Close the open side of a toothed-belt case against fingers and dust. The case's rim is 100 mm wide and runs from 46 mm below the large pulley's axis to 148 mm above it. Its M6 threads lie 42 mm to each side of that axis at heights -36 and 36, and 20 mm to each side at height 142. The screw heads on the turning pulleys end 2 mm below the rim. A robot has three such cases. On one of them a bracket with a flat foot, 100 x 100 mm, is clamped over the closure by the four lower screws and pulls away from the case with 3.4 kN, 10 kN at peak. The case is aluminium, in dry indoor air. Yearly need: 900.

With screw heads turning 2 mm below the rim, the closure has to be flat and stay flat, so there is no room for a dished or ribbed one. I cut it by laser from 2 mm aluminium 5052-H32, tumble it and leave it bare. The piece is 194 mm long.

The outline equals the rim, 100 x 194 mm with 2 mm corners, so nothing sticks out past the case. Six 6.6 mm holes give the M6 screws 0.3 mm of play all round.

Under the bracket the sheet is only a packing: the screws carry the pull, and the lid is squeezed between two flat faces. A plastic lid would creep there and let the screws lose tension. Aluminium does not at this load, and it lets one lid serve all three cases.

The part in build123d (millimetres):

```python
"""Belt lid."""

from build123d import *

def grid(xs, ys):
    return [(x, y) for x in xs for y in ys]


CLEARANCE = {3: 3.4, 4: 4.5, 5: 5.5, 6: 6.6, 8: 9}  # ISO 273 medium
CASE_W = 100
CASE_Y = (-46, 148)
LID_T = 2
LID_SCREWS = grid((-42, 42), (-36, 36))
LID_END_SCREWS = grid((-20, 20), (142,))
CUT = Mode.SUBTRACT


def holes(d, places):
    with Locations(*places):
        Circle(d / 2, mode=CUT)


with BuildPart() as lid:
    with BuildSketch():
        with Locations((0, sum(CASE_Y) / 2)):
            RectangleRounded(CASE_W, CASE_Y[1] - CASE_Y[0], 2)
        holes(CLEARANCE[6], LID_SCREWS + LID_END_SCREWS)
    extrude(amount=LID_T)

result = lid.part
```
